This part closes the gap under a robot vacuum's half-round bumper, guides it through a 4 mm stroke and signals each touch; 50,000 are needed a year. From the robot's centre on the floor (x forward, z up), the bumper's foot lies at z 28, with outer radius 140 and a 2 mm wall about x 2.2, and has holes for 2.2 mm tapping screws at radius 136.1, at ±26 and ±68 degrees, and ends on each side along a line from x 11.5, y ±124 to x 4, y ±142; the chassis nose has radius 128.5 at z 26 and less below, slots 3.2 to 3.9 mm wide at y ±38 with their floor at z 22.9 and the shell's lower edge over them at z 31, a forward stop face at x 114 and a rear one at x 108, y 40.4 to 42 on both sides. Springs of 6.5 mm diameter and 0.4 mm wire press from x 96 at y ±31, z 26, light barriers with 5 mm gaps, open below and reaching from z 42 to 49, straddle y ±38 with their beams at x 83, and blows bring 36 mJ; stay 12 mm above the floor.

Guiding, stopping, springing and signalling all need to move with the bumper, so one ABS moulding does all four. A 2 mm flange lies under the bumper's foot and takes the four screws. Three low lips stand inside the bumper's wall with 0.15 mm of play and centre it. From the flange a thin wall hangs to z 13. At the front it stands at least 5 mm off the nose, so the 4 mm stroke leaves a gap.

Two arms, 2.2 mm thick, run back through the slots. Each has a 2 mm cross plate between x 112 and 114. It meets the forward stop at rest and the rear one after 4 mm. A cross-shaped peg on the plate is 5.76 mm across at its root. The spring's 5.7 mm bore grips it, so the springs stay on while the skirt is lowered in. At each arm's end a vane rises to z 48, about 1 mm ahead of the beam. The mould parts at z 26, through the middle of the pegs, so they need no slides.

The part in CadQuery (millimetres):

```python
"""Bumper skirt. The black lower edge of the bumper. Its two arms guide it, limit its travel, carry the springs and break the light barriers."""

from math import cos, radians, sin
import cadquery as cq

WALL = 2
DRAFT = 1
RIB_DRAFT = 0.6
ROUND = WALL / 2
SPLIT_Z = 31  # the white shell meets the black chassis
BELLY_Z = 13
BUMPER_X, BUMPER_R = 2.2, 140  # its centre and radius
BUMPER_LOW = 28
BUMPER_END = [(11.5, 124), (4, 142)]  # at its foot
BUMPER_SCREW_R, BUMPER_SCREW_ANGLES = 136.1, [-68, -26, 26, 68]
ARM_Y, ARM_Z, ARM_T = 38, 26, 2.2  # the skirt's guide arms
HOOK_X, SEAT_X = 114, 96
BUMPER_SPRING_Y, BUMPER_SPRING_D, BUMPER_SPRING_WIRE = 31, 6.5, 0.4
MAIN_BOARD_Z = 52
BARRIER_X = 83
VANE_X = BARRIER_X + 0.7  # the beam is broken after 1.3 mm of the stroke


def polar(r, angle):
    return r * cos(radians(angle)), r * sin(radians(angle))


def prism(points, z0, z1, draft=DRAFT):
    """The outline at z0, drawn in by the draft on its way to z1."""
    return cq.Workplane("XY", origin=(0, 0, z0)).polyline(points).close().extrude(z1 - z0, taper=draft)


def block(x0, x1, y0, y1, z0, z1, draft=RIB_DRAFT):
    return prism(rectangle_points(x0, x1, y0, y1), z0, z1, draft)


def turned(sketch, angles):
    """A profile (r, z) turned about the bumper's axis."""
    return (
        cq.Workplane("XZ")
        .placeSketch(sketch)
        .revolve(angles[1] - angles[0], (0, 0, 0), (0, 1, 0))
        .rotate((0, 0, 0), (0, 0, 1), angles[0])
        .translate((BUMPER_X, 0, 0))
    )


def rectangle_points(u0, u1, v0, v1):
    return [(u0, v0), (u1, v0), (u1, v1), (u0, v1)]


r, z, top = BUMPER_R, ARM_Z, SPLIT_Z - 0.3

profile = [(r - 0.5, z), (r - 0.55, BUMPER_LOW), (r - 8.4, BUMPER_LOW), (r - 8.45, z), (r - 8.25, BELLY_Z), (r - 6.7, BELLY_Z), (r - 6.5, z)]
ring = (
    cq.Sketch()
    .polygon(profile + profile[:1])
    .vertices(cq.selectors.NearestToPointSelector((r - 6.5, z, 0)))
    .fillet(ROUND)
    .reset()
)
skirt = turned(ring, (-92, 92))

lip = rectangle_points(r - 3.6, r - WALL - 0.15, BUMPER_LOW - 0.5, BUMPER_LOW + 1.5)
for span in ((-62, -32), (-12, 12), (32, 62)):  # lips that centre the bumper
    skirt = skirt.union(turned(cq.Sketch().polygon(lip + lip[:1]), span))

# all that lies in front of the end lines, one side at a time
ahead = BUMPER_END + [(170, 142), (170, -10), (100, -10)]
side = prism(ahead, z, top).union(prism(ahead, z, BELLY_Z - 1))
skirt = skirt.intersect(side.union(side.mirror("XZ")))

# guide arm with its hook and the vane for the light barrier
y0, y1 = ARM_Y - ARM_T / 2, ARM_Y + ARM_T / 2
arm = block(VANE_X, 129.5, y0, y1, z, top).union(block(VANE_X, 129.5, y0, y1, z, z - 3))
for end in (top, z - 3):
    arm = arm.union(block(HOOK_X - 2, HOOK_X, BUMPER_SPRING_Y - 3.5, ARM_Y + 4, z, end))
arm = arm.union(block(VANE_X + 0.2, VANE_X + 6.5, y0 + 0.1, y1 - 0.1, top - 0.5, MAIN_BOARD_Z - 4))

# spring peg
seat = cq.Workplane("YZ", origin=(SEAT_X, BUMPER_SPRING_Y, z))
cross = seat.rect(6, 1.8).extrude(HOOK_X - SEAT_X).union(
    cq.Workplane("YZ", origin=(SEAT_X, BUMPER_SPRING_Y, z)).rect(1.8, 6).extrude(HOOK_X - SEAT_X)
)
grip = BUMPER_SPRING_D - 2 * BUMPER_SPRING_WIRE + 0.06  # the peg's root holds the spring's end coil
peg = (
    cq.Workplane("XY", origin=(HOOK_X, BUMPER_SPRING_Y, z))
    .polyline([(-1, 0), (-1, grip / 2), (-3, grip / 2), (-3.6, 2.5), (-9, 2.2), (-9, 0)])
    .close()
    .revolve(360, (0, 0, 0), (1, 0, 0))
    .intersect(cross)
)
arm = arm.union(peg)
skirt = skirt.union(arm).union(arm.mirror("XZ"))

for d, end in ((2.5, BUMPER_LOW + 1), (4.6, z)):  # screw holes and the heads' seats
    skirt = skirt.cut(
        cq.Workplane("XY", origin=(BUMPER_X, 0, z - ROUND))
        .pushPoints([polar(BUMPER_SCREW_R, a) for a in BUMPER_SCREW_ANGLES])
        .circle(d / 2)
        .extrude(end - (z - ROUND))
    )

result = skirt
```
